To set a robot's shoulder and elbow to zero, a fitter lines up two marks across each joint's seam. We need the plate that carries such a mark: one on each side of two joints, so 800 a year.

Each plate sits on a flat pad, 17 mm wide from the seam and 34 mm long along it, at a radius of 108 mm (shoulder) or 84.5 mm (elbow). Two M2 threads lie 13 mm apart, parallel to the seam and 6.5 mm from the pad's edge. The joint's gap is 1 mm, and the plates must never touch as they pass.

The mark should show the joint's angle to about a quarter of a degree, and stay readable after years of oil and wiping.

Paint or a sticker would wear off, so the mark is engraved in 1 mm stainless sheet, laser cut to 12 by 25 mm with 1 mm corners. One shape serves all four places.

Centred on its screws, the plate ends 0.5 mm short of the pad's edge. Two facing plates are then 2 mm apart: close enough to sight across, yet clear of each other.

The line runs the full 12 mm width, so it reaches the seam whichever way round the plate is fitted. It is 0.3 mm wide, which is 0.16° at the shoulder and 0.2° at the elbow. The 2.4 mm holes leave 0.2 mm of play each way round the M2 screws, so a pair can be nudged into line before they are tightened.

The model, in CadQuery:

```python
"""Zero plate. The engraved ticks of a pair line up at the axis's zero."""

import cadquery as cq

CLEAR = {2: 2.4, 2.5: 2.9, 3: 3.4, 4: 4.5, 5: 5.5, 6: 6.6, 8: 9, 10: 11, 12: 13.5}
ZERO_PLATE = (12, 25, 1)
ZERO_HOLES = (-6.5, 6.5)


def zero_blank():
    width, length, thickness = ZERO_PLATE
    return (
        cq.Workplane("XY")
        .box(width, length, thickness, centered=(True, True, False))
        .edges("|Z")
        .fillet(1)
        .faces(">Z")
        .workplane(origin=(0, 0, thickness))
        .pushPoints([(0, z) for z in ZERO_HOLES])
        .hole(CLEAR[2])
    )


width, _, thickness = ZERO_PLATE
tick = cq.Workplane("XY", origin=(0, 0, thickness)).box(width, 0.3, 0.6)

result = zero_blank().cut(tick)
```
